This is the top of a wheel fork: it joins a vertical steering shaft to two side plates. Datum: the shaft's axis, x toward the robot's middle, at the underside of your part, 278 mm above ground.

- Shaft: 30 mm diameter, passing through.
- Side plates: 6 mm thick, inner faces 110 mm apart, meeting your underside from x = -120 to +225.
- Wheel cover: lies on your top face and is held by M10 studs at x = ±150. It is 290 mm wide to x = ±215, then tapers to 70 mm at ±340.
- Motor cable: comes down at x = 105 through an M25 × 1.5 gland.

The wheel carries up to 1,860 N, with 1,120 N sideways at the ground. One side plate takes all of the side load, at the axle, 130 mm above ground. It then also pushes upward with 2,120 N, 61 mm from the shaft's axis. Mud and rain reach it. Forty a year.

A flat plate can do all of this, so I cut it by laser from S235, which welds well, and add only threads.

Thickness comes from the side load. 1,120 N acts at the axle, 153 mm below the plate's middle, and 2,120 N acts upward, 46 mm from the shaft's edge: together about 270 N m. A 100 mm wide strip, 10 mm thick, then sees about 160 MPa. Ten millimetres also gives the M10 studs a full diameter of thread.

The plate is 138 mm wide, 8 mm beyond each side plate, which leaves a ledge for the weld. One end is cut off square at x = 228. The other narrows from x = -128 to -175 and carries a stud.

The shaft hole is 30.3 mm, so the shaft slips through and can be welded above and below. The holes for studs and gland lie on the centre line. The plate is painted after welding.

The part in CadQuery (millimetres):

```python
"""Crown."""

import cadquery as cq

SHAFT_D = 30
CHEEK_TAIL = -120
CROWN_T = 10
CROWN_X = (-175, 228)
CROWN_HALF = 69
FORK_GLAND, SPLIT_GLAND = (105, 115), 25  # the gland's x from the shaft's axis (the 115 isn't used here), and its thread, wide enough to pass the cable's plug
POD_STUD = 150

result = (
    cq.Workplane("XY")
    .polyline([(CROWN_X[0], -20), (CHEEK_TAIL - 8, -CROWN_HALF), (CROWN_X[1], -CROWN_HALF), (CROWN_X[1], CROWN_HALF), (CHEEK_TAIL - 8, CROWN_HALF), (CROWN_X[0], 20)])
    .close()
    .extrude(CROWN_T)
    .edges("|Z")
    .fillet(6)
    .faces(">Z")
    .workplane(origin=(0, 0, 0))
    .pushPoints([(0, 0)])
    .hole(SHAFT_D + 0.3)
    .pushPoints([(-POD_STUD, 0), (POD_STUD, 0)])
    .hole(10)
    .pushPoints([(FORK_GLAND[0], 0)])
    .hole(SPLIT_GLAND)
)
```
